On the shaft of a small motor, which turns at up to 24,000 rpm and gives 2.1 mN m stalled, sits the first gear of a reduction. The shaft is 2 mm thick with a knurl of 2.04 mm near its end and stands 9 mm out of the motor; the mating wheel has 30 teeth of module 0.5, 20° pressure angle and a profile shift of -0.4, runs 9.75 mm away between 5.7 and 6.9 mm from the motor's face, and must turn 3.33 times slower. The gear enters the greased gearbox with the motor, through a 6.14 mm bore, and another wheel sweeps past 0.7 mm beyond the shaft's end; 6,000 are needed a year.

The ratio asks for nine teeth. So few would be cut thin at the root, so the profile is shifted by +0.4, which also balances the wheel's -0.4 at this centre distance. The outside is held to 5.8 mm, and the gear passes the bore with 0.17 mm all round.

It is moulded in acetal, which runs quietly against a plastic wheel. The stall puts 2.1 / 2.25 = 0.9 N on a tooth, only about 5 MPa over the wheel's 1.2 mm width.

The grip on the shaft matters more. The gear is 4 mm long, more than the mesh needs, and its bore is 1.98 mm. It is strained by 1% on the plain shaft, and the knurl bites in. Under the teeth 0.78 mm of wall remains. The bore has a lead-in on the motor's side. The teeth are chamfered at the other end, which meets the wheel first.

CAD program (FreeCAD, mm):

```python
"""Motor pinion. z = 0 lies flush with the shaft's end, 9 mm from the motor's face; z runs toward the motor."""

import math
import FreeCAD as App
import Part
from FreeCAD import Vector

MOTOR_PINION = (0.5, 9, 0.4, 5.8)  # module, count, shift, outside
PRESSURE_ANGLE = 20
DEDENDUM, ROOT_ROUND = 1.35, 0.55  # in modules; each gap ends in a full round, at least so high
BACKLASH = 0.1
TOOTH_CHAMFER = 0.25  # on the ends that enter the mesh
PINION_FACE = 4
PINION_BORE = 1.98  # strains the hub by 1%; the shaft's knurl bites into it


def gear_outline(teeth, tooth_at):
    """Involute teeth with full round roots, one of them pointing at the angle tooth_at."""
    module, count, shift, outside = teeth
    alpha, step = math.radians(PRESSURE_ANGLE), 2 * math.pi / count
    pitch, tip = module * count / 2, outside / 2
    base = pitch * math.cos(alpha)
    root = pitch + module * (shift - DEDENDUM)
    foot = max(base, root + ROOT_ROUND * module)
    thickness = module * (math.pi / 2 + 2 * shift * math.tan(alpha)) - BACKLASH / 2

    def flank(radius, side, turn=0):
        angle = math.acos(min(base / radius, 1))
        at = turn + side * (thickness / (2 * pitch) + (math.tan(alpha) - alpha) - (math.tan(angle) - angle))
        return Vector(radius * math.cos(at), radius * math.sin(at), 0)

    middle = (foot + tip) / 2
    tooth = [  # and the gap after it
        Part.Arc(flank(foot, -1), flank(middle, -1), flank(tip, -1)).toShape(),
        Part.Arc(flank(tip, -1), Vector(tip, 0, 0), flank(tip, 1)).toShape(),
        Part.Arc(flank(tip, 1), flank(middle, 1), flank(foot, 1)).toShape(),
        Part.Arc(flank(foot, 1), flank(root, 0, step / 2), flank(foot, -1, step)).toShape(),
    ]
    edges = [edge.rotated(Vector(0, 0, 0), Vector(0, 0, 1), tooth_at + k * 360 / count) for k in range(count) for edge in tooth]
    return Part.Face(Part.Wire(edges))


def toothed(teeth, tooth_at, low, high):
    """A toothed disc between two levels, its teeth chamfered at their lower end."""
    tip = teeth[3] / 2
    disc = gear_outline(teeth, tooth_at).translated(Vector(0, 0, low)).extrude(Vector(0, 0, high - low))
    # a 45 degree cone that reaches past both ends of the disc
    radius, height = tip - 2 * TOOTH_CHAMFER, high - low + 2 * TOOTH_CHAMFER
    return disc.common(Part.makeCone(radius, radius + height, height, Vector(0, 0, low - TOOTH_CHAMFER)))


pinion = toothed(MOTOR_PINION, 180, 0, PINION_FACE)
pinion = pinion.cut(Part.makeCylinder(PINION_BORE / 2, PINION_FACE + 2, Vector(0, 0, -1)))
pinion = pinion.cut(Part.makeCone(PINION_BORE / 2, PINION_BORE / 2 + 0.2, 0.3, Vector(0, 0, PINION_FACE - 0.3)))

result = pinion
Part.show(result)
```
